Air leaves a gas box through a 97.6 mm hole in its 3 mm steel roof. Design the upright piece between that hole and the duct flange. Heights are from the roof's top.

The flange is 3 mm thick with a 101.8 mm bore, level with this part's upper end. Its screws reach 7.3 mm below that end.

A damper with an 85 mm blade turns on a 10 mm shaft, which runs left to right at 80 mm. Its lock bracket, 50 mm high, sits on the right.

Three hose sockets, 16 mm in diameter with spigots 9.8 mm across and 2 mm long, must not disturb the flow. One, for a suction gauge, is on the left at 35 mm. Two serve a gas detector: on the left at 120 mm, and 30° further back at 125 mm.

It carries 100 m³/h and about 1 kg of duct. Indoors, 200 a year.

This is a straight air passage that also carries a damper and three taps, so a drilled tube does the job. I saw it from 101.6 x 2 mm steel tube. Its 97.6 mm bore continues the roof's hole without a step, and at its nominal size its outside fits the flange with 0.1 mm all round. But such tube may be 1% over size, 102.6 mm, and then it won't enter: the flange's bore must be opened to 102.8 mm before it is cut. That leaves 0.6 mm all round at nominal size, which the weld fills. S235 welds to the roof, flange, sockets and bracket, and all are powder-coated together.

The length is 150 mm. The highest socket's edge is at 133 mm, and the flange's screws end at 142.7 mm, so nearly 10 mm stays free between them.

The sockets' holes are 10 mm, an easy fit for their spigots, which find the place for welding. The 2 mm wall equals the spigots' length, so they end level with the bore.

Two 10.3 mm holes in line at 80 mm carry the damper's shaft with 0.15 mm of play all round while they are bare. A powder coat of 0.08 mm leaves 0.07 mm, in which the shaft still turns. The blade is 12.6 mm smaller than the bore and turns clear of it.

The part in CadQuery (millimetres):

```python
"""Collar."""

import cadquery as cq

COLLAR_D = 101.6
COLLAR_WALL = 2
COLLAR_H = 150
EXHAUST = COLLAR_D - 2 * COLLAR_WALL
TAPS = [(35, 0), (120, 0), (125, 30)]  # for gauge, sample and return: height, and degrees from the left toward the back
SPIGOT_HOLE = 10
DAMPER_Z = 80
SHAFT_HOLE = 10.3

collar = cq.Workplane("XY").circle(COLLAR_D / 2).circle(EXHAUST / 2).extrude(COLLAR_H)

for z, angle in TAPS:
    tap = (
        cq.Workplane("YZ", origin=(-COLLAR_D / 2 - COLLAR_WALL, 0, z))
        .circle(SPIGOT_HOLE / 2)
        .extrude(3 * COLLAR_WALL)
        .rotate((0, 0, 0), (0, 0, 1), -angle)
    )
    collar = collar.cut(tap)

shaft = (
    cq.Workplane("YZ", origin=(0, 0, DAMPER_Z))
    .circle(SHAFT_HOLE / 2)
    .extrude(COLLAR_D, both=True)
)

result = collar.cut(shaft)
```
